Job: close the open front of a camera drone's canopy with a glossy dark nose that also hides the edge beneath it.

- Datum: floor under the middle of the rotors; x forward, z up.
- Canopy crown under the joint: 49.6 mm wide with its top at z = 167.6 where x = 112; 50 mm wide with its top at z = 163.6 where x = 126.
- The crown's front edge slopes from x = 112, z = 176 to x = 142, z = 140.
- Below the crown, the canopy's cheeks have a front face at about x = 154 and a top at about z = 148.
- The lower edge should curl under, to about z = 103.
- Front blades sweep no closer than 32 mm to the middle plane.
- Carries no load beyond handling and wind; stays on for life.
- 30,000 a year.

The chin has to curl under, so the nose cannot draw upward like an ordinary lid. I mould it separately in gloss black ABS and draw it forward, with the core coming from behind.

It is a 1.2 mm skin that follows the crown's surface 0.15 mm outside it, which is the room for adhesive. It laps the crown by about 10 mm on top and up to 20 mm at the sides, so the canopy's sloping edge stays hidden, down to its foot near x = 135 and z = 148. For that, the rim's corner at x = 136 lies at z = 147, about 1 mm below the cheek's top; at z = 148.4 it would leave a nick about 1.3 mm long and 0.6 mm high above the cheek on each side. Where it meets the cheeks it is cut to their shape with 0.05 mm to spare, and is glued there too.

Ahead of the cheeks the skin closes in a dome at about x = 171. It stays some 25 mm to each side of the middle, inside the 32 mm that the blades leave. With no load to carry, it needs no ribs or screws.

The model, in CadQuery:

```python
"""Nose cover. Its chin curls under, so it is drawn forward out of a mould of its own, and glued over the spine and to the cheeks."""

import math
import cadquery as cq

SKIN, NOSE_GAP = 1.2, 0.15
SPINE_ROWS = [  # x, half width, underside, top, fullness, widest line
    (-25, 24, 125, 158.8, 2.6, 136), (15, 24.8, 120, 161.4, 2.5, 134), (42, 25, 116, 165, 2.5, 133), (70, 25, 112, 167.6, 2.5, 132), (95, 24.6, 108, 169.2, 2.45, 130),
    (112, 24.8, 105, 167.6, 2.4, 128), (126, 25, 103.5, 163.6, 2.3, 127), (137, 25, 103, 158.6, 2.3, 126), (170, 24.4, 103.5, 153.4, 2.3, 125)]
SPINE_ENDS = dict(start=(22, "cone"), end=(25, "dome"))
CHEEK_ROWS = [(0, 112, 154, 148.5, 3.2), (14, 113, 154, 148.3, 3.2), (26, 115, 153.6, 147.3, 3.2), (36, 118, 152.8, 144.8, 3),
              (45, 120, 153.2, 143.4, 2.9), (54, 121, 154.6, 142.6, 2.9)]  # y, rear, front, top, fullness
CHEEK_FOOT = 102
NOSE_RIM = [(108, 190), (112, 152.5), (136, 147), (141, 145), (147, 138), (150.5, 125), (151.5, 85)]  # x, z; from x = 136 on it lies below the cheeks' top


def slope(degrees):
    return math.tan(math.radians(degrees))


def section(x, y0, y1, z0, z1, n, mid, lean_rate):
    """A superellipse across x whose halves lean in from the widest line by the draft."""
    y, half, edges = (y0 + y1) / 2, (y1 - y0) / 2, []
    for high, power in zip((z1 - mid, z0 - mid), n):
        lean = min(lean_rate * abs(high), 0.6 * half)
        turns = [k * math.pi / 400 for k in range(401)]
        rise = [abs(math.sin(t)) ** (2 / power) if 0 < k < 400 else 0 for k, t in enumerate(turns)]
        fine = [cq.Vector(x, y + (half - lean * r) * math.copysign(abs(math.cos(t)) ** (2 / power), math.cos(t)), mid + high * r) for t, r in zip(turns, rise)]
        run = [0]
        for a, b in zip(fine, fine[1:]):
            run.append(run[-1] + (b - a).Length)
        points, i = [fine[0]], 0
        for k in range(1, 12):
            s = run[-1] * k / 12
            while run[i + 1] <= s:
                i += 1
            points.append(fine[i] + (fine[i + 1] - fine[i]) * ((s - run[i]) / (run[i + 1] - run[i])))
        points.append(fine[-1])
        ways = [cq.Vector(0, -lean, way * high).normalized() * (run[-1] / 12) for way in (1, -1)]
        edges.append(cq.Edge.makeSpline(points, tangents=ways, parameters=list(range(13)), scale=False))
    return cq.Wire.assembleEdges(edges)


def rounded(row, depth, how):
    """Rows that close an end over a depth, as a "dome", or as an upright "cone" with round shoulders."""
    x, y0, y1, z0, z1, n, mid = row
    y, out = (y0 + y1) / 2, []
    for f in (0.12, 0.2, 0.3, 0.4, 0.5, 0.6, 0.7, 0.8, 0.87, 0.93, 0.97, 0.99, 1):
        tall, full = (f, n) if how == "dome" else (1 - (1 - f) ** 1.8, tuple(2.2 + (p - 2.2) * f * f for p in n))
        out.append((x + depth * (1 - math.sqrt(1 - f * f)), y + (y0 - y) * f, y + (y1 - y) * f, mid + (z0 - mid) * tall, mid + (z1 - mid) * tall, full, mid))
    return out


def even(rows, count):
    """Rows at even steps, on curves that pass through the given ones and never overshoot them."""
    flat = [(*r[:5], *r[5], r[6]) for r in rows]
    steps = [math.hypot(b[0] - a[0], max(abs(v - u) for u, v in zip(a[1:5], b[1:5]))) for a, b in zip(flat, flat[1:])]
    rates = [[(v - u) / h for u, v in zip(a, b)] for a, b, h in zip(flat, flat[1:], steps)]
    slopes = [rates[0], *([2 * p * q / (p + q) if p * q > 0 else 0 for p, q in zip(a, b)] for a, b in zip(rates, rates[1:])), rates[-1]]
    out = []
    for i in range(count):
        s, k = i * sum(steps) / (count - 1), 0
        while k < len(steps) - 1 and s > steps[k]:
            s, k = s - steps[k], k + 1
        t, h = s / steps[k], steps[k]
        r = [(1 + 2 * t) * (1 - t) ** 2 * a + t * (1 - t) ** 2 * h * p + t * t * (3 - 2 * t) * b + t * t * (t - 1) * h * q
             for a, b, p, q in zip(flat[k], flat[k + 1], slopes[k], slopes[k + 1])]
        out.append((*r[:5], (r[5], r[6]), r[7]))
    return out


def body(rows, wall, count, start=None, end=None, draft=1.5):
    """A smooth solid a wall inside the rows, or outside them if the wall is negative.
    start and end are (depth, how) of a closed end; an open end reaches 1 past its row."""
    rows = [(*r[:5], (r[5], r[5]), r[6]) for r in rows]
    near = lambda k: (rows[max(k - 1, 0)], rows[min(k + 1, len(rows) - 1)])
    rate = lambda k, i: (near(k)[1][i] - near(k)[0][i]) / (near(k)[1][0] - near(k)[0][0])
    rows = [(r[0], *(r[i] + wall * math.hypot(1, rate(k, i)) * (1 if i % 2 else -1) for i in range(1, 5)), *r[5:]) for k, r in enumerate(rows)]
    for way, how in ((1, start), (-1, end)):
        first, *rest = rows[::way]
        first = (first[0] + way * (wall if how else -1), *first[1:])
        rows = ((rounded(first, way * (how[0] - wall), how[1]) if how else [first]) + rest)[::way]
    rows = even(rows, count)
    steep = [min(math.hypot(1, max(abs(rate(k, 1)), abs(rate(k, 2)))), 4) for k in range(len(rows))]
    return cq.Workplane(obj=cq.Solid.makeLoft([section(*r, slope(draft) * s) for r, s in zip(rows, steep)]))


def spine(wall):
    return body([(x, -w, w, z0, z1, n, mid) for x, w, z0, z1, n, mid in SPINE_ROWS], wall, count=36, **SPINE_ENDS)


def cheeks(wall):
    rows = [(-y, *rest) for y, *rest in reversed(CHEEK_ROWS[1:])] + CHEEK_ROWS
    rows = [(y, -front, -rear, CHEEK_FOOT - 8, top, n, CHEEK_FOOT - 3) for y, rear, front, top, n in rows]
    return body(rows, wall, count=16).rotate((0, 0, 0), (0, 0, 1), 90)


def behind_nose():
    outline = [*NOSE_RIM, (-60, NOSE_RIM[-1][1]), (-60, NOSE_RIM[0][1])]
    return cq.Workplane("XZ").polyline(outline).close().extrude(60, both=True)


result = (
    spine(-NOSE_GAP - SKIN)
    .cut(behind_nose())
    .cut(cheeks(-0.05))
    .cut(spine(-NOSE_GAP))
)
```
